On each side of a switchgear truck, a welded-on gusset stands beside the flange of a bolted-on back wall, and the nominal 1 mm gap between them varies with the welding. This piece fills the gap, so that four M8 bolts can clamp the joint without bending the flange, and it earths the wall to the truck through two seats left free of paint. Measured from the lowest front bolt, the bolts form a square of 36 mm; the faces overlap from 14 mm in front of that bolt to 48 mm behind it, and from 40 mm below it to 50 mm above it. The joint passes about 550 N of wheel load, indoors. 1200 are needed a year.

The joint needs a flat, conducting filler under all four bolts. Four loose washers would do it, but they are awkward to hold in a narrow gap. One plate slides in from above and spreads the clamping over the whole seat.

It is 58 x 58 mm, which leaves 11 mm round the bolt centres and stays inside the overlap on every side. The holes are Ø9, clearance for M8, so the plate never decides where the wall sits. The corners have a 3 mm radius.

I laser cut it from galvanised sheet, 1 mm nominal. The zinc conducts and protects the faces, so no coating follows that would have to be masked. The fitter picks the thickness that fills the gap he finds.

CAD program (CadQuery, mm):

```python
"""Gusset shim."""

import cadquery as cq

CLEAR = {3: 3.4, 4: 4.5, 5: 5.5, 6: 6.6, 8: 9, 10: 11, 12: 13.5, 16: 17.5}  # clearance holes, ISO 273 medium
SHIM_T = 1
GUSSET_BOLTS = [(y, z) for y in (130, 166) for z in (122, 158)]


def make_gusset_shim():
    """Fills the gap beside the wall. Its two seats are masked from the paint, so that it also earths the wall to the truck.
    x runs to the rear and y up; the lowest front bolt is at (130, 122)"""
    (front, low), (back, high) = GUSSET_BOLTS[0], GUSSET_BOLTS[-1]
    return (
        cq.Workplane("XY")
        .center((front + back) / 2, (low + high) / 2)
        .rect(back - front + 22, high - low + 22)
        .extrude(SHIM_T)
        .edges("|Z")
        .fillet(3)
        .cut(cq.Workplane("XY").pushPoints(GUSSET_BOLTS).circle(CLEAR[8] / 2).extrude(SHIM_T))
    )


result = make_gusset_shim()
```
